This short link turns a sensor shaft as the thumb bends, in a measuring device worn on the hand. It sits in a fork; taking the middle of the fork's slot as datum, the slot's faces are 2.3 mm to each side, 4.9 mm is free round the 6 mm shaft, a 1.5 mm cross pin lies 0.3 mm beyond the datum on the side away from the sensor, and the slot's back wall is set for a bar 4.2 mm high. A second axis, parallel and 28 mm away, holds a fixed 3 mm pin that comes from the next link's eye, whose face is 2.2 mm to the sensor's side and from which the pin stands out 4.9 mm; the drag is 8 mN m, and 20 links are needed a year.

One end must drive a shaft and the other must grip a pin, so the two ends differ. The link is a PLA print, laid flat with its dome upward and its layers along the bar.

The 9.2 mm hub leaves 0.3 mm in the slot's round. It runs to within 0.05 mm of the far cheek, which takes the thrust, and clears the sensor's side by 0.3 mm. Its bore is reamed to 6 mm over the full length, and a 1.5 mm cross hole guides the drill into the shaft.

The bar is 4 × 4.2 mm. At 28 mm, 8 mN m is only 0.29 N, so handling matters more than service load.

The pin's end is a dome 6.6 mm across and 5.8 mm long. A blind seat 4.7 mm deep leaves a 1.1 mm floor, against which the pin is bonded. That keeps 0.2 mm open to the next link's eye.

The model, in CadQuery:

```python
"""Thumb upright bar."""

import cadquery as cq

HUB_BORE, LEAD_IN = 6, 0.3
CROSS_HOLE = 1.5
CROSS_Z = 3.4
THRUST_PLAY = 0.05
FORK_GAP = 4.6
BAR_W, BAR_T, BAR_EDGE, BAR_BLEND = 4, 4.2, 1.2, 2
HUB_D = 9.2
EYE_D = 6.6
SIDE_PLAY = 0.2
HUB_L = (BAR_W + FORK_GAP) / 2 - THRUST_PLAY
PIN_L = 10
EYE_L = 5
HEAD_PLAY = 0.1
PRINTED_SEAT, SEAT_DEPTH = 3.2, PIN_L - EYE_L - SIDE_PLAY - HEAD_PLAY  # blind holes print 0.1 to 0.2 small
THUMB_DOME = (5.8, 2.4)
THUMB_BEND_AT, THUMB_SENSOR_Y = (-22, 1.7, -1.1), -1.4
THUMB_UPRIGHT_L = 28
CROSS_Y = THUMB_SENSOR_Y - THUMB_BEND_AT[1] + CROSS_Z


def bore(x, diameter, depth):
    """A bore along y from the bar's flank, with its lead-in."""
    r = diameter / 2
    return (
        cq.Workplane("XY", origin=(x, -BAR_W / 2, 0))
        .polyline([(0, 0), (r + LEAD_IN, 0), (r, LEAD_IN), (r, depth), (0, depth)])
        .close()
        .revolve(360, (0, 0), (0, 1))
    )


def hub_bore(length):
    """A hub's bore, with its lead-in, and the cross hole through one wall."""
    cross = cq.Workplane("XY", origin=(0, CROSS_Y, 0)).circle(CROSS_HOLE / 2).extrude(-HUB_BORE)
    return bore(0, HUB_BORE, length).union(cross)


def disc(x, diameter, length):
    """A cylinder along y from the bar's flank, with its seam toward the middle of the bar."""
    inward = (-THUMB_UPRIGHT_L / 2 - x, 0, 0)
    flank = cq.Plane(origin=(x, -BAR_W / 2, 0), xDir=inward, normal=(0, 1, 0))
    return cq.Workplane(flank).circle(diameter / 2).extrude(length)


def boss(x, diameter, length, crown):
    """A round end of a bar along y, with a broken edge at its foot and a rounded crown."""
    return (
        disc(x, diameter, length)
        .faces(">Y").edges().fillet(crown)
        .faces("<Y").edges().chamfer(LEAD_IN)
    )


def plain_bar(length, first_d):
    """A bar along -x with an eye at each end."""
    return (
        cq.Workplane("XY", origin=(-length / 2, 0, 0))
        .box(length, BAR_W, BAR_T)
        .union(disc(0, first_d, BAR_W))
        .union(disc(-length, EYE_D, BAR_W))
        .edges("|Y").filter(lambda e: abs(e.Center().z) > 1).fillet(BAR_BLEND)
        .faces("|Y").edges().fillet(BAR_EDGE)
    )


def hub_bar(length):
    """The hub reaches to the fork's far cheek."""
    return (
        plain_bar(length, HUB_D)
        .union(boss(0, HUB_D, HUB_L, 2 * LEAD_IN))
        .cut(hub_bore(HUB_L))
    )


# A dome's blind hole; its lead-in also keeps the glue from the running eye.
pin_seat = bore(-THUMB_UPRIGHT_L, PRINTED_SEAT, SEAT_DEPTH)

result = (
    hub_bar(THUMB_UPRIGHT_L)
    .union(boss(-THUMB_UPRIGHT_L, EYE_D, *THUMB_DOME))
    .cut(pin_seat)
)
```
